In the middle of a robot's four-finger hand, a palm pushes the held part forward: 50 N over a 15 mm stroke, at 15 mm/s. Design the moving piece, 100 a year.

Heights are from the guide block's top face, on the hand's axis.

- Guide bore: 8 diameter, through the block, 26.5 deep.
- Drive: an M4 lead screw turns on the axis without moving along it. Its thread runs from 28 below the face to 1 below.
- Anti-turn screw: M3 × 25, parallel to the axis at (6, −6). It slides in the block and is fixed in your piece. Its head's underside must lie 21 below the face when the palm is back, and ends the stroke.
- Free radius: 15 round the axis above the face, where a camera stands. The fingers keep 17 away up to 19 high.

The hand works indoors, with a little grease in the bore.

The piece has to be nut, slide and pusher at once, and all three lie on one axis, so it is turned in one piece from 6061 bar. Hard anodising gives the stem a surface that wears well in its bore.

The stem is 7.95 mm in diameter and 25 long. At full stroke 10 mm of it is still guided. Its last 8 mm carry the M4 thread, which stays on the lead screw at both ends of travel. Beyond that the bore opens to 4.5 mm and runs right through, so the screw's tip has room when the palm is back.

The disc is 24 mm across and 4 thick, 3 mm inside the camera's limit. When the palm is back it rests on the guide block, which is the rear stop. An M3 thread goes through the disc at (6, −6). The anti-turn screw fills it and ends flush with the front. Its head has nothing to tighten against, so retaining compound fixes it in the thread.

The part in FreeCAD (millimetres):

```python
"""Palm."""

import FreeCAD as App
import Part
from FreeCAD import Vector

LEAD_IN = 0.5
GUIDE_TOP = 171
SLIDER_Z = 146
PALM_D = 24
PALM_Z = GUIDE_TOP
PALM_PIN = (6, -6)
STEM_D = 8


def turned(profile):
    """Revolves a closed profile of (radius, height) about the Z axis."""
    points = [Vector(r, 0, z) for r, z in profile]
    face = Part.Face(Part.makePolygon(points + points[:1]))
    return face.revolve(Vector(0, 0, 0), Vector(0, 0, 1), 360)


def make_palm():
    """Its stem is the nut of the lead screw; a screw beside it keeps it from turning and ends its stroke. Drawn with the palm back; the guide block's top face is at z = 171."""
    r, foot = STEM_D / 2 - 0.025, SLIDER_Z
    palm = turned([
        (2, foot),
        (r - LEAD_IN, foot),
        (r, foot + LEAD_IN),
        (r, PALM_Z),
        (PALM_D / 2, PALM_Z),
        (PALM_D / 2, PALM_Z + 3.5),
        (PALM_D / 2 - LEAD_IN, PALM_Z + 4),
        (2.25, PALM_Z + 4),
        (2.25, foot + 8),
        (2, foot + 8),
    ])
    return palm.cut(Part.makeCylinder(3 / 2, 4, Vector(*PALM_PIN, PALM_Z)))


result = make_palm()
Part.show(result)
```
